Design the loose cover for a reagent jar, to slow evaporation, keep out dust and return condensate to the jar. Taking the top of the jar's rim as datum, the rim measures 101.4 x 47.4 mm outside with 3.5 mm corners and is 2.3 mm deep; the mouth is 99 x 45 mm at the datum and narrows to 94 x 40 mm at 2.8 mm below. A handle 16 mm wide stands in the middle of the mouth and rises 14 mm above the datum. A hot jar's rim can grow 0.36 mm a side while the cover is still cold. One hand lifts it off, with no catch to release. It meets ethanol and xylene vapour, and 50,000 are made a year.

A flat plate would hit the handle, so the lid is a hollow crown. Its ceiling is 16.5 mm above the rim, and the gate well in the middle still leaves 2 mm over the handle.

The rim sits in a channel 3.5 mm deep. Outside it, a 1 mm skirt hides the rim, and eight tapered nibs leave 0.5 mm of play a side, more than the hot rim's growth. Inside it, a lip hangs 1.8 mm into the mouth, so drops running down the crown fall back into the jar. The lip's rounded root clears the mouth's edge by about 0.3 mm, so on a cold jar it touches before the nibs do.

Acetal withstands the vapours, and injection moulding gives the thin, even shape in one shot. The crown is 1.5 mm thick on top and 1.6 to 1.7 mm at the sides, which slope for release. The pin gate breaks off in a dimple 0.4 mm deep, so its stub stays below the top face. The lid weighs 0.23 N.

CAD program (CadQuery, mm):

```python
"""Lid, right way up; z = 0 is the skirt's lower edge, and the top of the jar's rim lies at z = 3.5 (channel_deep)."""

import cadquery as cq

wall, blend = 1.5, 0.5  # wall of jar and lid, and their inside radii
corner = 4
jar_len = 97
jar_wid = 43
rim_out = 2.2
lid_high, brim_high, brim_out, brim_round = 21.5, 5, 4, 1
skirt_wall, skirt_taper = 1, 0.1
channel_deep = brim_high - wall
crown_in, crown_taper, crown_round = 0.2, 1.1, 1.8
lip_high, lip_land = 1.8, 0.7
nib_r, nib_tip_r, nib_pitch_x, nib_pitch_y = 0.6, 0.2, 64, 26
nib_play = 0.5  # a side, over the jar's rim, which grows 0.36 a side at 85 C
dimple_d, gate_d, well_d, well_high = 3, 1.3, 5, 0.5
dimple_deep, gate_high = 0.4, 0.1  # the pin gate tears off below the crown


def outline(z, out, radius):
    """The jar's plan at height z, grown by out on each side."""
    plan = cq.Sketch().rect(jar_len + 2 * out, jar_wid + 2 * out).vertices().fillet(radius).reset()
    return plan.moved(cq.Location(cq.Vector(0, 0, z)))


def loft(bottom, top):
    """A straight-sided solid between two outlines."""
    return cq.Workplane("XY").placeSketch(bottom, top).loft(ruled=True)


def at_height(z):
    """A test for edges that lie at height z."""
    return lambda edge: abs(edge.Center().z - z) < 1e-3


skirt_in, lip_in, lip_z = brim_out - skirt_wall, -crown_in - wall, channel_deep - lip_high
ceiling = lid_high - wall

# Brim and crown
lid = loft(outline(0, brim_out, corner), outline(brim_high, brim_out - skirt_taper, corner))
lid = lid.edges(">Z").fillet(brim_round)
lid = lid.union(loft(outline(brim_high, -crown_in, corner), outline(lid_high, -crown_in - crown_taper, corner)))
lid = lid.edges(">Z").fillet(crown_round)
crown_foot = cq.selectors.BoxSelector(
    (-jar_len / 2, -jar_wid / 2, brim_high - 0.01), (jar_len / 2, jar_wid / 2, brim_high + 0.01)
)
lid = lid.edges(crown_foot).fillet(blend)

# Channel for the jar's rim, between the skirt and a drip lip that hangs in the flare
lid = lid.cut(
    loft(
        outline(0, skirt_in, corner - skirt_wall),
        outline(channel_deep, skirt_in - skirt_taper, corner - skirt_wall),
    )
)
lid = lid.union(
    loft(
        outline(lip_z, lip_in + lip_land, corner - lip_land),
        outline(channel_deep, lip_in + lip_land + wall, corner - lip_land),
    )
)
lid = lid.edges().filter(at_height(channel_deep)).fillet(blend)

# Hollow that clears the handle
lid = lid.cut(loft(outline(lip_z, lip_in, corner - wall), outline(ceiling, lip_in - crown_taper, corner - wall)))
lid = lid.edges().filter(at_height(ceiling)).fillet(blend)

# Nibs centre the lid on the rim; they run out into the skirt, so that the lid cannot perch on them
nib_out = 2 * (rim_out + nib_play + nib_r)
nib = cq.Solid.makeCone(nib_tip_r, nib_r, channel_deep)
for x_pitch, y_pitch in ((jar_len + nib_out, nib_pitch_y), (nib_pitch_x, jar_wid + nib_out)):
    lid = lid.union(cq.Workplane("XY").rarray(x_pitch, y_pitch, 2, 2).eachpoint(lambda loc: nib.moved(loc)))

# Gate mark, sunk in a dimple, and the gate well under it
dimple_z = lid_high - dimple_deep
dimple = cq.Solid.makeCone(dimple_d / 2 - dimple_deep, dimple_d / 2, dimple_deep, cq.Vector(0, 0, dimple_z))
gate = cq.Workplane("XY", origin=(0, 0, dimple_z)).circle(gate_d / 2).extrude(gate_high)
well = cq.Solid.makeCone(well_d / 4, well_d / 2, well_high, cq.Vector(0, 0, ceiling - well_high))
lid = lid.cut(cq.Workplane(obj=dimple)).union(gate).union(cq.Workplane(obj=well))

result = lid
```
